Rejected parts from a sorting machine collect in a drawer that the operator pulls out and empties.

- It stands on a shelf 108 mm wide between its guides. Stops at the rear meet its back wall.
- Rejects fall over a band 596 mm wide, along the drawer's length.
- On its way out its rim passes under the lip of the reject chute, 85 mm above the shelf, and the whole drawer passes under a frame member 90 mm above the shelf.
- A sensor behind the stops sends a thin beam along the drawer's middle, 50 mm above the shelf, to a 30 mm reflector that is stuck inside the front. The beam must report a drawer that is filling up or missing.
- One bag gives up to 2.5 litres of rejects, 6 to 30 mm in size. The sensor must not trip before that.
- It is pulled by hand from the front, often, and knocked about. 30 a year.

Frequent knocks and scraping parts would chip paint, so this is bare 304 stainless. At 1 mm it weighs about 1.4 kg. It is laser cut and folded as an open tray, 106 mm wide, 610 mm long and 82 mm deep, with 1 mm of play on each side of the shelf.

Filled level to a beam at 50 mm it would hold 104 × 608 × 49 mm = 3.1 litres. But rejects heap: with a crest along the middle and slopes of 30° they lie 15 mm lower on average, so that beam would trip at 104 × 608 × 34 mm = 2.1 litres, about 0.4 short of one bag's rejects. So the hole and the reflector's middle are 65 mm above the shelf, where the same heap holds 104 × 608 × 49 mm = 3.1 litres. The shelf's designer is asked to raise the sensor by 15 mm to match; until then its beam would meet the plain back wall. With the crest level with the rim it holds 104 × 608 × 66 mm = 4.2 litres, so there is some reserve after the sensor trips.

The back wall has a 6 mm hole at the beam's height, and the front wall is left plain inside for the reflector, which reaches up to 80 mm, just below the bend of the grip. The front's upper edge turns outward 20 mm as a grip. That brings the height to 84 mm, which still passes under the 90 mm member; the rim behind it, at 82 mm, clears the chute's lip by 3 mm. The four corners are TIG welded over their full height, with filler rod and a copper bar behind their 1.4 mm gaps, and dressed flush outside. Left open they would still keep in the smallest part, of 6 mm. But the front would be held by its bottom bend alone, and a pull of 50 N on the grip, 82 mm up, would put 50 × 82 / (102 × 1² / 6) = 240 MPa there, over the 210 MPa at which 304 may yield. With the welds the grip carries that pull across to the sides as a beam 20 mm deep, at 50 × 102 / 4 / (1 × 20² / 6) = 19 MPa.

The part in CadQuery (millimetres):

```python
"""Reject bin."""

import cadquery as cq

BIN_EYE = 65  # the beam's height over the shelf, clear of a heap of one bag's rejects
BIN = (106, 610, 82)
BIN_T = 1
GRIP = 20

r = 2 * BIN_T  # outside radius of the bends
x, y, top = BIN[0] / 2, BIN[1] / 2, BIN[2]

# floor with the walls at -x and +x; the four corners are TIG welded over their full height
sides = (
    cq.Workplane("XZ")
    .moveTo(-x, top)
    .lineTo(-x, r)
    .tangentArcPoint((-x + r, 0), relative=False)
    .lineTo(x - r, 0)
    .tangentArcPoint((x, r), relative=False)
    .lineTo(x, top)
    .lineTo(x - BIN_T, top)
    .lineTo(x - BIN_T, r)
    .tangentArcPoint((x - r, BIN_T), relative=False)
    .lineTo(-x + r, BIN_T)
    .tangentArcPoint((-x + BIN_T, r), relative=False)
    .lineTo(-x + BIN_T, top)
    .close()
    .extrude(y - r, both=True)
)

# floor with the back wall, the front wall and its grip
grip_y = -y - BIN_T  # where the grip's bend ends
grip_end = -y + BIN_T - GRIP
ends = (
    cq.Workplane("YZ")
    .moveTo(grip_end, top + r)
    .lineTo(grip_end, top + BIN_T)
    .lineTo(grip_y, top + BIN_T)
    .tangentArcPoint((-y, top), relative=False)
    .lineTo(-y, r)
    .tangentArcPoint((-y + r, 0), relative=False)
    .lineTo(y - r, 0)
    .tangentArcPoint((y, r), relative=False)
    .lineTo(y, top)
    .lineTo(y - BIN_T, top)
    .lineTo(y - BIN_T, r)
    .tangentArcPoint((y - r, BIN_T), relative=False)
    .lineTo(-y + r, BIN_T)
    .tangentArcPoint((-y + BIN_T, r), relative=False)
    .lineTo(-y + BIN_T, top)
    .tangentArcPoint((grip_y, top + r), relative=False)
    .close()
    .extrude(x - r, both=True)
)

# for the beam
eye = (
    cq.Workplane("XZ", origin=(0, y, BIN_EYE))
    .circle(6 / 2)
    .extrude(BIN_T, both=True)
)

result = sides.union(ends).cut(eye)
```
